A vacuum gripper for cartons hangs from a robot by this piece. Datum: centre of the robot's tool face, x along the gripper, z up; the piece lies directly below.

- Robot: four M6 screws from below, on a 50 mm circle at 45° and every 90°; 6 mm dowel at (0, 25)
- Centring plug with a 16.04 mm shank, pressed in at the centre
- Suction unit below, on six M5 posts at (±120, 0) and (±44, ±20)
- Its ejector rises through at (-62, 8): body 20 mm across, with a side inlet that reaches 13 mm from its axis and goes in from below
- Valve block beneath: top at z = -7
- Hose fitting with an M5 stud at (-90, -10)
- Foam frame glued on from below; its opening is 306 x 126 mm
- Load 100 N, possibly all at one end post
- 3,000 a year

Everything attaches square to one plane, so a flat plate does the job. I cut it by laser from 5052-H32, which needs no tooling, and paint it.

It measures 326 x 146 mm, 10 mm more on each side than the foam's opening; that border takes the glue. The 4 mm thickness leaves 3 mm above the valve block. 100 N on one end post pull the plate away from the tool face, so it bends from the two nearer screws, 102.3 mm off: 100 x 102.3 / ((146 - 2 x 6.6) x 4² / 6) = 29 MPa on average across its width. Close to the screws it is more, but 5052-H32 yields only at about 190 MPa. The plate gives about 0.7 mm. That is little beside what rubber cups give.

The ejector's hole is 30 mm wide, because its side inlet has to pass as well. It still leaves nearly 4 mm to the nearest post hole.

A laser edge is too rough to centre a tool. The holes for plug and dowel are therefore reamed, both in one jig, so that their distance is right. The screw holes are plain clearance holes.

CAD program (build123d, mm):

```python
"""Carrier plate. Here z = 0 is its underside; the robot's tool face lies on its top, at z = 4."""

import math
from build123d import *

CLEARANCE = {2: 2.4, 3: 3.4, 4: 4.5, 5: 5.5, 6: 6.6}
TOOL_BOLTS = 25
CARRIER, CARRIER_CORNER = (326, 146, 4), 35
DOWEL_SEAT = 5.98
SPIGOT_SHANK = 16
POSTS = [(-120, 0), (120, 0), (-44, -20), (-44, 20), (44, -20), (44, 20)]
EJECTOR_AT = (-62, 8)
EJECTOR_D = 20
ELBOW_FITTING_AT = (-90, -10)


def sin(a):
    return math.sin(math.radians(a))


def cos(a):
    return math.cos(math.radians(a))


def polar(r, a):
    return r * cos(a), r * sin(a)


def bolt_places(r, count):
    return [polar(r, (k + 0.5) * 360 / count) for k in range(count)]


def carrier_outline():
    with BuildSketch() as plate:
        RectangleRounded(*CARRIER[:2], CARRIER_CORNER)
        with Locations(*bolt_places(TOOL_BOLTS, 4)):
            Circle(CLEARANCE[6] / 2, mode=Mode.SUBTRACT)
        with Locations(*POSTS):
            Circle(CLEARANCE[5] / 2, mode=Mode.SUBTRACT)
        with Locations(EJECTOR_AT):
            Circle(EJECTOR_D / 2 + 5, mode=Mode.SUBTRACT)
    return plate.sketch


with BuildPart() as part:
    extrude(carrier_outline(), CARRIER[2])
    Hole(SPIGOT_SHANK / 2)
    with Locations((0, TOOL_BOLTS)):
        Hole(DOWEL_SEAT / 2)
    with Locations(ELBOW_FITTING_AT):
        Hole(CLEARANCE[5] / 2)

result = part.part
```
